Something has to stop a fixed 6.35 mm shaft from sliding endwise in a pool cleaner's body. Heights and distances are from the shaft's axis.
- The shaft has a groove 4.4 mm in diameter and 2.4 mm wide.
- There, the body has a slot 2.5 mm wide along the shaft and 8 mm across, centred on the axis. It cuts through the trough that the shaft lies in, 7.7 mm wide inside and 11.1 mm outside, and is open below.
- A rib stands 4.1 mm in front of the axis and rises 13 mm. Behind, a ledge runs from 3.8 to 6 mm, its top 1.8 mm above the axis. The space above is free. Toward the shaft's near end, the body's side wall starts 4 mm from the slot's middle and rises 14 mm. Behind the ledge, the body's top is level with the axis.
- The load is the 60 g shaft in knocks and drops; its gears give no thrust.
- Goes in from above by hand and comes out again for service, without tools.
- Always under water; 40,000 a year.

Since the only way in is from above, the part is a fork that snaps over the groove. It is 2.2 mm thick, so it has 0.2 mm of play in the groove and 0.3 mm in the slot.

Its mouth is 3.7 mm wide for a 4.4 mm groove, so the legs must spread by 0.7 mm. The tab stiffens the rear leg, so the front one bends for most of this, while the fork shifts a little to the rear. The legs measure 6.8 mm across and have 0.6 mm of room on each side of the slot. A 2.4 mm slit runs up from the seat to 7.8 mm above the axis. Without it, the front leg would bend only over the short length beside the seat, as the rear one does, and would be too stiff. With it, the front leg is 2.2 mm thick and bends over 9 mm. Even if it took all 0.7 mm, its strain would be about 1.5 × 2.2 × 0.7 / 9² = 2.9%, which acetal stands repeatedly.

A tab reaches 11 mm to the rear, away from the rib. It lies just above the ledge. The side wall is too close for fingers to pinch the tab, but a fingernail fits into the 2 mm under its end and lifts it. Acetal springs back after repeated snapping and doesn't swell much in water. The flat shape needs only a plain two-part mould.

The part in CadQuery (millimetres):

```python
"""Shaft retainer. A fork with its tab to the rear; the slot over its seat makes the front leg long enough to spring."""

import cadquery as cq

RETAINER_T = 2.2
GROOVE_D = 4.4
RETAINER_W = 6.8  # leaves its legs room to spring open in their slot

w = RETAINER_W / 2
retainer = (
    cq.Workplane("YZ")
    .polyline([(-w, -4.2), (w, -4.2), (w, 2), (11, 2), (11, 10.5), (-w, 10.5)])
    .close()
    .extrude(RETAINER_T / 2, both=True)
    .edges("|X and <Z")
    .fillet(0.5)
    .edges("|X and >Z and <Y")
    .fillet(2)
)

mouth = (
    cq.Workplane("YZ")
    .polyline([(-1.85, 0), (-1.85, -2), (-2.5, -4.6), (2.5, -4.6), (1.85, -2), (1.85, 0)])
    .close()
    .extrude(2, both=True)
)
seat = cq.Workplane("YZ").circle(GROOVE_D / 2 + 0.03).extrude(2, both=True)
slot = (
    cq.Workplane("YZ")
    .center(0, 7.8 / 2)
    .rect(2.4, 7.8)
    .extrude(2, both=True)
    .edges("|X and >Z")
    .fillet(1.1)
)

result = retainer.cut(seat.union(mouth).union(slot))
```
